A robot's coupling half grips its tool plate by this one piece, 5 million times. Heights are from the plate's coupling face.

1. Robot side: a 14 mm bore, 22 mm deep. Five 8 mm balls, centred 9.4 mm in, close inward, draw the plate in over 2.54 mm and then hold it with 4,070 N while bearing at 45°.
2. The plate may arrive tilted by 1° and mustn't wedge.
3. Plate side: a 16 H7 bore, its upper edge chamfered 0.6 mm, through a 5 mm aluminium floor whose top is held within 0.02 mm each way, then a 28.5 mm recess with 8 mm of free height above the floor, open toward the tool.
4. Three M2 threads in that floor, on a 21.5 mm circle.
5. The release pushes 534 N on the tip.
6. 300 a year.

Balls under 4,070 N need a hard surface, so I turn the stud from O1 tool steel, induction harden it from the tip past the race to 60 HRC and grind the ramp and race.

It drops in from the tool side. The 28.3 mm flange lays the pull on the floor, and the three M2 screws see only the push, 178 N each. The flange is 4 mm thick with counterbores that sink the screw heads. A 15.96 mm spigot centres it.

The tip stands 19 mm out of the face. The head is 13 mm against a 13.5 mm stem, which gives it 0.5 mm a side in the bore when the plate comes in tilted. Behind it a 30° ramp picks up the balls and steepens to 60° over a 2.5 mm knee. The balls end in a race of 4.4 mm radius, close to their own 4 mm, to spread the contact. Its height sets the angle at which they bear: a race 0.1 mm too far from the flange leaves 27° and 2,090 N. So I grind it within 0.01 mm each way of its height from the flange's seat, gauged over 8 mm balls. With the floor's 0.02 mm it may still lie 0.03 mm off: the balls then bear at 39° to 51° and pull with 3,320 to 5,110 N, where 2,970 N keep the plate shut under its rated loads and 7 bar in its ports. The neck is 6.5 mm: 5,110 / 33.2 = 154 MPa at most.

The part in CadQuery (millimetres):

```python
"""Pull stud: z = 0 is its tip, z = 19 the plate's coupling face, and +z points to the tool."""

import math
import cadquery as cq

BODY_T = 17.5
RECESS_D = 28.5
RECESS_DEPTH = 12.5
FLOOR_T = BODY_T - RECESS_DEPTH
BOLT_ANGLE = 52.5
STUD_OUT, STEM_D = 19, 13.5  # stands out of the coupling face
HEAD_D, STUD_HEAD = 13, 5  # slimmer than the stem, so that a plate that comes in tilted doesn't wedge
STUD_LEAD, STUD_LEAD_ANGLE, STUD_TIP_R = 3, 30, 1
RAMP_ANGLE, RAMP_DROP, KNEE_R, LEDGE_ANGLE = 30, 0.4, 2.5, 60  # the balls draw the plate in across 2.54 on a ramp that steepens
RACE_R = 4.4
NECK_D, NECK_LENGTH, RISE_ANGLE = 6.5, 4.5, 45
STUD_HOLE_D = 16
SPIGOT_D = STUD_HOLE_D - 0.04  # centres the stud
SPIGOT_Z, SPIGOT_CHAMFER, STUD_ROOT_R = STUD_OUT + 0.5, 0.5, 0.5
FLANGE_D, FLANGE_CHAMFER, FLANGE_DEPTH = RECESS_D - 0.2, 0.4, 8.5  # lays the lock's pull on the floor of the recess
FLANGE_Z, FLANGE_TOP = STUD_OUT + FLOOR_T, STUD_OUT + BODY_T - FLANGE_DEPTH
STUD_SCREW_CIRCLE, STUD_SCREW_COUNT = 21.5, 3
STUD_SCREW_SEAT_D, STUD_SCREW_SEAT_DEPTH = 4, 2.2
M2_CLEAR = 2.2


def tan(angle):
    return math.tan(math.radians(angle))


def polar(circle, angle):
    """The point at that angle on a circle of that diameter."""
    return circle / 2 * math.cos(math.radians(angle)), circle / 2 * math.sin(math.radians(angle))


def rounded(corners):
    """A sketch through (x, y) corners; a third number is the corner's radius."""
    points = [corner[:2] for corner in corners]
    outline = cq.Sketch().polygon(points + points[:1])
    for x, y, *radius in corners:
        if radius:
            outline.reset().vertices(cq.selectors.NearestToPointSelector((x, y, 0))).fillet(radius[0])
    return outline.reset()


def neck_corners():
    """The stud's neck as (radius, z): the ramp, its knee, the race at the waist and the rise to the stem."""
    knee, waist = HEAD_D / 2 - RAMP_DROP, NECK_D / 2
    knee_z = STUD_HEAD + RAMP_DROP / tan(RAMP_ANGLE)
    race_z = knee_z + (knee - waist) / tan(LEDGE_ANGLE)
    return [
        (HEAD_D / 2, STUD_HEAD), (knee, knee_z, KNEE_R), (waist, race_z, RACE_R),
        (waist, race_z + NECK_LENGTH, RACE_R), (STEM_D / 2, race_z + NECK_LENGTH + (STEM_D / 2 - waist) / tan(RISE_ANGLE)),
    ]


STUD_TIP_D = HEAD_D - 2 * STUD_LEAD * tan(STUD_LEAD_ANGLE)
STUD_SCREWS = [polar(STUD_SCREW_CIRCLE, BOLT_ANGLE + k * 360 / STUD_SCREW_COUNT) for k in range(STUD_SCREW_COUNT)]

stem, spigot, flange = STEM_D / 2, SPIGOT_D / 2, FLANGE_D / 2
section = rounded([
    (0, 0), (STUD_TIP_D / 2, 0, STUD_TIP_R), (HEAD_D / 2, STUD_LEAD), *neck_corners(), (stem, SPIGOT_Z, STUD_ROOT_R),
    (spigot - SPIGOT_CHAMFER, SPIGOT_Z), (spigot, SPIGOT_Z + SPIGOT_CHAMFER), (spigot, FLANGE_Z, STUD_ROOT_R),
    (flange - FLANGE_CHAMFER, FLANGE_Z), (flange, FLANGE_Z + FLANGE_CHAMFER),
    (flange, FLANGE_TOP - FLANGE_CHAMFER), (flange - FLANGE_CHAMFER, FLANGE_TOP), (0, FLANGE_TOP),
])
stud = (
    cq.Workplane("XZ")
    .placeSketch(section)
    .revolve(360, (0, 0, 0), (0, 1, 0))
    .faces(">Z")
    .workplane(origin=(0, 0, FLANGE_TOP))
    .pushPoints(STUD_SCREWS)
    .cboreHole(M2_CLEAR, STUD_SCREW_SEAT_D, STUD_SCREW_SEAT_DEPTH)
)

result = stud
```
